- Covers an electronics bay under the thin plastic deck of a driverless truck, and stiffens that deck where a console and two light fins stand on it.
- Datum: the bay's rear wall x = 0, centre plane y = 0. The bay is 218 mm long and 774 mm wide.
- Three tabs reach 30 mm out from the rear wall and carry the rear edge. At the front, the console's base plate, 250 mm wide and 6 mm thick, is welded on top of this part and rests on the front wall, so this part hangs from it.
- M6 screws pass from above at (18, ±280) into the tabs. At (63 and 93, ±100) the console's M6 screws are threaded into its base plate and end 2 mm below it, so they need holes here but don't hold this part.
- The fins' 4.2 mm screws come from below at (28 and 123, ±374).
- Cables pass through the deck in a 40 mm hole at (158, 0) and 16 mm holes at (158, ±374).
- It lifts off together with the deck. 200 a year, for dry indoor use.

A flat sheet does this job, so I cut it on the laser from 4 mm S235, holes included, and powder-coat it once the console's plate is welded on. It needs no bends: the console's plate stiffens its middle, and the tabs hold the rear.

At 214 x 770 mm it has 2 mm of play on every side of the bay, enough to drop in with the deck attached. The M6 holes are 6.6 mm and the fin holes 4.5 mm. That leaves 0.3 and 0.15 mm round the screws, too little for the plastic deck's looser tolerances, so the deck must be drilled in a jig made to this part's holes.

Cables must not rub on a steel edge. The middle hole is therefore 60 mm, 10 mm clear of the deck's hole all round. At the fins I cut notches 32 mm wide that run out through the side edges. They leave 8 mm on both sides of the 16 mm hole, and the lead can be laid in from the side.

CAD program (build123d, mm):

```python
"""Bay lid. Lies under the rear of the deck, carries the fins and is welded under the console's base plate. The bay's rear wall is at x = 302 here, and z = 0 is the underside."""

from build123d import *

SIDES = (-1, 1)
CLEAR = {3: 3.4, 4: 4.5, 5: 5.5, 6: 6.6, 8: 9, 10: 11, 12: 13.5, 16: 17.5}  # ISO 273


def grid(width, height, u=0, v=0):
    return [(u + a * width / 2, v + b * height / 2) for a in SIDES for b in SIDES]


FIN_Y = 374
FIN_SCREWS = (330, 425)
FIN_WIRE = 460
FIN_DUCT = 16
STAND_SCREWS = grid(30, 200, 380)
NECK_X = 460
DUCT_D = 40
HALF = 395
FLANK_T = 8
INSIDE = HALF - FLANK_T
LID_T = 4
BAY_REAR = 302
BAY_FRONT = 520
DECK_SCREWS = [(740, -369), (740, 369), (320, -280), (320, 280)]


def profile(plane, corners):
    """A sketch through corners (u, v) or (u, v, radius)."""
    with BuildSketch(plane) as sketch:
        Polygon(*[p[:2] for p in corners], align=None)
        for u, v, radius in [p for p in corners if len(p) > 2 and p[2]]:
            fillet(sketch.vertices().sort_by_distance((u, v, 0))[0], radius)
    return sketch.sketch


def window(plane, u0, u1, v0, v1, radius=0):
    return profile(plane, [(u0, v0, radius), (u1, v0, radius), (u1, v1, radius), (u0, v1, radius)])


def panel(plane, width, height, radius=0, u=0, v=0):
    return window(plane, u - width / 2, u + width / 2, v - height / 2, v + height / 2, radius)


def circles(plane, spots, d):
    with BuildSketch(plane) as sketch:
        with Locations(*spots):
            Circle(d / 2)
    return sketch.sketch


def holes(plane, spots, d, depth):
    """Drills the part that is being built, from plane along its normal."""
    extrude(circles(plane, spots, d), amount=depth, mode=Mode.SUBTRACT)


with BuildPart() as lid:
    extrude(window(Plane.XY, BAY_REAR + 2, BAY_FRONT - 2, 2 - INSIDE, INSIDE - 2, 4), amount=LID_T)
    holes(Plane.XY, DECK_SCREWS[2:] + STAND_SCREWS, CLEAR[6], LID_T)
    holes(Plane.XY, [(NECK_X, 0)], DUCT_D + 20, LID_T)
    for s in SIDES:
        holes(Plane.XY, [(x, s * FIN_Y) for x in FIN_SCREWS], CLEAR[4], LID_T)
        extrude(panel(Plane.XY, 2 * FIN_DUCT, 4 * FIN_DUCT, 8, FIN_WIRE, s * FIN_Y), amount=LID_T, mode=Mode.SUBTRACT)

result = lid.part
```
